Warm air from a robot's electronics must leave through its rear cover and not circulate inside. Design the passage from fan to cover.

Datum: the centre of the fan's outlet face, y toward the cover. The fan is 80 mm square with a 76 mm bore, and its four screw holes are 71.5 mm apart each way; M4 heads 7 mm across sit on the outlet side. The cover has six level slots, each 100 × 8 mm, spread over 78 mm of height and centred 2 mm below the fan's axis. Its inner face is curved and sloping: about 95 mm away at the bottom of the slots and 74 mm at the top. The cover is taken off rearward for service and must not drag on the duct or need unfastening from it.

Air is under 50 °C. There is no load but the fan's vibration. Thirty are needed a year.

The far end has to follow a double-curved cover, and only thirty are made, so I print it. PETG stands the warm air.

A 3 mm plate lies on the fan's face, with a 76 mm bore to match and four 4.5 mm holes, so the fan's own screws hold the duct. From the plate a rectangular tube with 2 mm walls runs to the cover. Inside it is 104 × 82 mm. The width takes in the 100 mm slots, and the height just takes in all six and leaves room beside the screw heads.

The end is cut to the cover's shape 1 mm short of it. That gap leaks little and lets the cover come off freely.

It prints standing on the plate, so the walls rise straight up and need no support.

The part in build123d (millimetres):

```python
"""Fan duct. It leads all of the fan's air to the vents.

The origin is the robot's, on the floor, with z up: the centre of the fan's outlet face lies at x 0, y 200, z 652, and y runs toward the cover."""

import math
from functools import cache
from build123d import *

SIDES = (-1, 1)  # left and right, as seen from the front
CLEAR = {2: 2.4, 2.5: 2.9, 3: 3.4, 4: 4.5, 5: 5.5, 6: 6.6, 8: 9}  # clearance holes
MID_Y = 90  # y of the body's widest line
WALL = 3
SEAM_GAP = 1
BELLY_Z, SEAM_Z, CAP_Z, TOP_Z, TOP_SLOPE = 70, 318, 915, 1010, 14
SEAM, SHOULDER = (194, 250, 335), (173, 171, 162)
BELLY = ((BELLY_Z, 140, 128, 262, 0), (72, 153, 146, 277, 0), (80, 164, 166, 290, 0), (93, 172, 185, 299, 0), (112, 178, 204, 307, 0), (140, 182, 220, 313, 0),
         (175, 185, 231, 318, 0), (220, 188, 240, 324, 0), (270, 191, 246, 330, 0), (SEAM_Z, *SEAM, 0), (345, 195.5, 252, 338, 0))
TRUNK = ((290, 194, 251, 338, 0), (SEAM_Z, *SEAM, 0), (410, 193, 245, 308, 0), (500, 190, 235, 260, 0), (590, 187, 222, 216, 0), (680, 183, 208, 189, 0),
         (760, 180, 196, 176, 0), (840, 176, 183, 168, 0), (CAP_Z, *SHOULDER, 0), (945, 171.5, 164, 160, 0))
CAP = tuple((z, *sizes, TOP_SLOPE * (z - CAP_Z) / (TOP_Z - CAP_Z)) for z, *sizes in (
    (905, 173.5, 172, 163), (CAP_Z, *SHOULDER), (930, 172.3, 169.3, 160.7), (945, 171.6, 167.6, 159.3), (960, 170.7, 165.8, 157.4), (977, 168.8, 163, 154),
    (992, 165, 158, 148.5), (1002, 159, 150.5, 141.5), (1008, 150, 141, 133), (TOP_Z, 138, 129, 122)))
DUCT, DUCT_WALL = (108, 86), 2
HEIGHT = 1800
SHEET = 3
UPRIGHT = 20
UPRIGHT_Y = 95
SHELF_HALF = UPRIGHT_Y - UPRIGHT / 2
FAN_Z, FAN, FAN_BORE, FAN_PITCH = 652, (80, 25), 76, (71.5, 71.5)


def sin(degrees):
    return math.sin(math.radians(degrees))


def cos(degrees):
    return math.cos(math.radians(degrees))


def tan(degrees):
    return math.tan(math.radians(degrees))


def grid(centre, pitch):
    """The corners of a hole pattern; two holes where one pitch is 0."""
    return sorted({(centre[0] + i * pitch[0] / 2, centre[1] + j * pitch[1] / 2) for i in SIDES for j in SIDES})


def drill(points, d, plane=Plane.XY, depth=None):
    """Holes square to a plane: right through, or so deep below it."""
    with BuildSketch(plane, mode=Mode.PRIVATE) as holes:
        with Locations(*points):
            Circle(d / 2)
    extrude(holes.sketch, amount=-(depth or HEIGHT), both=not depth, mode=Mode.SUBTRACT)


def ring(z, half, front, rear, slope):
    """36 points round the body; the section grows fuller toward the floor."""
    power, points = 2.2 + (max(SEAM_Z - z, 0) / 330) ** 3, []
    for angle in range(0, 360, 10):
        reach = (abs(cos(angle)) ** power + abs(sin(angle)) ** power) ** (-1 / power)
        y = (rear if angle < 180 else front) * sin(angle) * reach
        points.append(Vector(half * cos(angle) * reach, MID_Y + y, z + y * tan(slope)))
    return points


@cache
def skin(rows, grow=0):
    """The solid through the rows, grown square to its surface; the belly's floor and the cap's top move with it."""
    rings, wires, flat = [ring(*row) for row in rows], [], {BELLY: 0, CAP: len(CAP) - 1}.get(rows)
    for i, points in enumerate(rings):
        up, moved = Vector(0, -sin(rows[i][4]), cos(rows[i][4])), []
        for j, point in enumerate(points):
            out = (points[(j + 1) % 36] - points[j - 1]).cross(rings[min(i + 1, len(rows) - 1)][j] - rings[max(i - 1, 0)][j]).normalized()
            if i == flat:
                out = up if i else -up
            elif i in (0, len(rows) - 1):
                out -= up * out.dot(up)
                out /= out.dot(out)
            moved.append(point + out * grow)
        wires.append(Wire([Edge.make_spline(moved, periodic=True, parameters=list(range(37)))]))
    return Solid.make_loft(wires)


FAN_FACE_Y = MID_Y + SHELF_HALF + FAN[1]

face = Plane((0, FAN_FACE_Y, FAN_Z), x_dir=(-1, 0, 0), z_dir=(0, 1, 0))
with BuildPart() as duct:
    with BuildSketch(face):
        RectangleRounded(*DUCT, 4)
    extrude(amount=120)
    add(skin(TRUNK, -WALL - SEAM_GAP), mode=Mode.INTERSECT)
    with BuildSketch(face.offset(SHEET)):
        RectangleRounded(DUCT[0] - 2 * DUCT_WALL, DUCT[1] - 2 * DUCT_WALL, 2)
    extrude(amount=120, mode=Mode.SUBTRACT)
    drill([(0, 0)], FAN_BORE, face)
    drill(grid((0, 0), FAN_PITCH), CLEAR[4], face)

result = duct.part
```
